- Upright of a counter stand, between a flat foot and the head on which a 55 g model frame rests.
- Heights are from the shelf. The foot is 1.5 mm thick, with a 2.0 mm centre hole opened at 90 degrees to 2.8 mm on its underside; nothing may project below it.
- The head has a vertical blind socket, 2.7 mm across, from 56.2 mm up to its floor at 62 mm.
- The frame's weight acts about 5 mm off the rod's axis. A touch on the frame adds up to 0.3 N at 77 mm before the whole stand tips.
- It should hardly be seen. Indoor use.
- Yearly need: 1,000.

Thin but stiff enough is the whole task. The bending is 0.3 × 77 plus 0.54 × 5, about 26 N·mm. On a 2.4 mm rod that is 19 MPa, and on the 2.0 mm step about 33 MPa, both small for C45 steel. Even with that bending along all 54.7 mm between foot and head, the rod's slope changes by only 26 × 54.7 / (210,000 × 1.63), about 0.004 rad or a quarter of a degree, so it is stiff enough too.

I turn it from bar. The lower end steps down to 1.85 mm over a length of 2.0 mm, so a shoulder sits on the foot's upper face and sets the rod square. The step passes through the 1.5 mm foot with 0.15 mm of play and stands 0.5 mm proud. Riveting swells it to fill the 2.0 mm hole and the countersink, ending flush at 2.8 mm across; the model shows it in that state. That needs no screw head underneath.

The top ends at 62 mm, on the socket's floor. The 0.3 mm difference in diameter leaves room for glue, and a 0.3 mm chamfer leads the rod in. A blackened finish keeps it discreet.

The model, in CadQuery:

```python
"""Stand rod. The rod as set: its tenon fills the hole and is riveted flush into the underside of the base."""

import cadquery as cq

FRAME_HEIGHT = 64.2
BASE_THICK = 1.5
ROD_D = 2.4
ROD_CHAMFER = 0.3
TENON_HOLE, TENON_HEAD = 2, 2.8
ROD_SHORT = 2.2  # the rod's end below the frame's centre
ROD_LONG = FRAME_HEIGHT - ROD_SHORT

result = (
    cq.Workplane("XZ")
    .polyline([
        (0, 0),
        (TENON_HEAD / 2, 0),
        (TENON_HOLE / 2, (TENON_HEAD - TENON_HOLE) / 2),
        (TENON_HOLE / 2, BASE_THICK),
        (ROD_D / 2, BASE_THICK),
        (ROD_D / 2, ROD_LONG),
        (0, ROD_LONG),
    ])
    .close()
    .revolve(360, (0, 0), (0, 1))
    .faces(">Z")
    .edges()
    .chamfer(ROD_CHAMFER)
)
```
